Design the left edge rail of the frame under a robot's cargo bed. It ties the ends of five cross tubes together and supports the edge of the bed's floor.

Measure from the centre of the foremost cross tube. The others follow at 225, 640, 915 and 1,110 mm. All are 40 mm square mild steel tube, and they butt against the rail's inner face. The bed's sheet floor lies level across the tops of cross tubes and rail. Nothing is screwed to the rail on this side.

In the worst case the full cargo of 1,000 N bears on the rail alone, midway between two cross tubes. The frame is welded and painted in one piece, and lives outdoors. Ribbed plastic plugs then close both ends of the rail. Fifty frames are built a year.

The longest gap between cross tubes is 415 mm. A load of 1,000 N in its middle gives 1,000 x 415 / 4 = 104 N m, if the help from the neighbouring spans is ignored.

A 40 x 40 mm tube matches the height of the cross tubes, so the floor lies flat on all of them. With a 1.2 mm wall its section modulus is 2,240 mm³ and the stress 46 MPa, far under the 235 at which S235 yields. Mild steel also welds to its neighbours without trouble.

The rail is 1,150 long, from 20 ahead of the first cross tube's centre to 20 behind the last one's, so both ends finish flush. As nothing is screwed to it, it has no holes: saw to length, weld, and paint with the frame. A plug for 40 x 40 x 1.2 tube, pressed into each end after painting, keeps the rain out.

The part in build123d (millimetres):

```python
"""Left rail. x runs rearward along its axis; the centre of the foremost cross tube is at x = -570."""

from build123d import *

TUBE = 40
TUBE_WALL = 1.5
RAIL_WALL = 1.2
TUBE_R = 3
RAIL_FROM = -590
RAIL_TO = 560


def tube_section(plane, w=TUBE, h=TUBE, wall=TUBE_WALL, r=TUBE_R):
    with BuildSketch(plane) as sketch:
        RectangleRounded(w, h, r)
        RectangleRounded(w - 2 * wall, h - 2 * wall, r - wall, mode=Mode.SUBTRACT)
    return sketch.sketch


with BuildPart() as part:
    extrude(tube_section(Plane.YZ.offset(RAIL_FROM), wall=RAIL_WALL), RAIL_TO - RAIL_FROM)

result = part.part
```
